Battery cells, 18.4 mm in diameter, roll down the sloping floor of a carry-out bin and come to rest against this end wall. The operator also lifts and pulls the bin by it.

- Datum: the table under the bin, at the bin's front face.
- It stands between two acetal side walls, 66.2 mm apart and 73 mm high there.
- The floor plate meets its rear face, which must lie 3 mm behind the datum. The floor's top is 3 mm above the table at that point.
- A full bin weighs at most 1.2 kg, and all of that may hang on this wall.
- Neighbouring bins stand less than 1 mm away on either side, so a hand can reach the bin only from the front.
- Needed: 660 a year, for a dry room.

With bins packed side by side, the grip has to be in this wall itself. A handle that sticks out would be one more piece, so I cut a finger slot.

The plate is 3 mm thick and of acetal like the sides, so all can be welded with a hot tool. It is laser-cut to 66.2 x 73 mm, filling the space between the sides up to their top edge.

The slot is 46 x 18 mm, to take two fingers. In a large hand each is about 16 mm thick and 20 mm wide at the joint behind the nail, so a slot of 36 x 12 mm would be some 4 mm too low and 4 mm too narrow, and only the fingertips would catch. 18 mm is still less than a cell's diameter. The slot's lower edge is 47 mm above the table. A resting cell reaches only 3 + 18.4 mm and 0.7 mm for the slope, about 22 mm, so none can come out through it.

Above the slot an 8 mm web remains. With 12 N in the middle of its 46 mm it bends with 12 × 46 / 4 = 138 N mm. Over a section modulus of 3 × 8² / 6 = 32 mm³ that is 4.3 MPa, little for acetal. When the bin is pulled, or tips and hangs from the slot, the load goes across the 3 mm: the section modulus is then only 8 × 3² / 6 = 12 mm³ and the stress 138 / 12 = 11.5 MPa, still far below acetal's yield stress of about 65 MPa.

The part in CadQuery (millimetres):

```python
"""Bin front."""

import cadquery as cq

BIN_W = 69.2
BIN_H = 73
BIN_SIDE_T = 1.5
BIN_T = 3

front = (
    cq.Workplane("XZ")
    .moveTo(0, BIN_H / 2)
    .rect(BIN_W - 2 * BIN_SIDE_T, BIN_H)
    .moveTo(0, BIN_H - 17)  # room for two fingers, under a web of 8
    .slot2D(46, 18)
    .extrude(-BIN_T)
)

result = front
```
